Job: carry the hinge of a sundial's tilting hour plate. Datum: top of the base, directly below the hinge axis; x east, y north. The axis runs east and west at z = 5.2 mm.

The plate's tongue turns here. It is 5 mm wide, rounded to 3 mm radius about the axis, with a flat back 3 mm from it. An M3 hinge screw enters from the east, with a round head 4.3 mm across and 4 mm long. Four disc springs, 6 mm across and 1.5 mm long when squeezed, sit between head and tongue and press with about 75 N. The screw must be adjustable and lockable.

M2 x 4 screws, heads 4 mm across, enter the base at (±5, -5.2); the base is 2.28 mm thick. The compass bowl, 46 mm across, is centred at y = -30. Stop the tongue between 90° and 100°. A 5 N push may come 62.5 mm from the axis. Non-magnetic; 1,000 a year.

Friction has to come from the springs alone, so the ears must not be pulled together. The west ear is tapped M3. The screw pulls on it, and the springs press the tongue against the same ear, so the 75 N closes on itself. The east ear, bored 4.4 mm, only guides the screw's head and lets it slide for adjustment. A thin M3 nut on the screw's end, tightened against the outside of the west ear, locks it.

The piece is milled from free-cutting brass bar and plated with electroless nickel of at least 11% phosphorus, since ordinary nickel plate is magnetic. Its 7 mm slot takes the tongue, the springs and 0.5 mm of the head. The ears are 3.5 mm thick, which gives seven pitches of M3 thread.

The 1.8 mm foot leaves 2.2 mm of each screw for the base. Its south edge is hollowed to clear the bowl by 0.4 mm. The slot's floor lies 3.4 mm below the axis: the rounded tongue passes with 0.4 mm to spare, and its flat back meets the floor's edge at 97°. Screw holes are 2.1 mm, jig drilled, to hold the hinge square.

CAD program (FreeCAD, mm):

```python
"""Hinge bracket. The west ear is tapped for the hinge screw, whose head slides in the east ear."""

import FreeCAD as App
import Part
from FreeCAD import Vector

M2_FIT = 2.1  # jig-drilled holes, by which the screws hold the hinge square
BOWL_D = 46
FOOT_T = 1.8
HINGE_Y, HINGE_Z = 30, 5.2  # the hinge axis, north of the bowl's centre and above the base
HINGE_W, HINGE_SLOT, KNUCKLE_R, HINGE_FOOT, HINGE_SCREW, HINGE_SPAN, HINGE_ROOM = 14, 7, 3, 7.5, 5.2, 10, 0.4
M3 = 3
HINGE_EYE = 4.4
HINGE_SCREWS = [(s * HINGE_SPAN / 2, -HINGE_SCREW) for s in (-1, 1)]


def hinge_foot():
    """Hollowed to clear the bowl."""
    bowl = Part.makeCylinder(BOWL_D / 2 + HINGE_ROOM, FOOT_T, Vector(0, -HINGE_Y, 0))
    foot = Part.makeBox(HINGE_W, KNUCKLE_R + HINGE_FOOT, FOOT_T, Vector(-HINGE_W / 2, -HINGE_FOOT, 0))
    return foot.cut(bowl)


east = Vector(HINGE_W / 2, 0, HINGE_Z)
west = Vector(-1, 0, 0)
knuckle = Part.makeCylinder(KNUCKLE_R, HINGE_W, east, west)
bore = Part.makeCylinder(M3 / 2, HINGE_W, east, west)
eye = Part.makeCylinder(HINGE_EYE / 2, HINGE_W / 2, east, west)
slot = Part.makeBox(HINGE_SLOT, HINGE_W, 2 * HINGE_Z, Vector(-HINGE_SLOT / 2, -HINGE_W / 2, FOOT_T))
screws = [Part.makeCylinder(M2_FIT / 2, FOOT_T, Vector(x, y, 0)) for x, y in HINGE_SCREWS]

bracket = Part.makeBox(HINGE_W, 2 * KNUCKLE_R, HINGE_Z, Vector(-HINGE_W / 2, -KNUCKLE_R, 0))
bracket = bracket.fuse(knuckle).cut(bore).cut(eye).fuse(hinge_foot()).cut(slot)
for screw in screws:
    bracket = bracket.cut(screw)

result = bracket.removeSplitter()
Part.show(result)
```
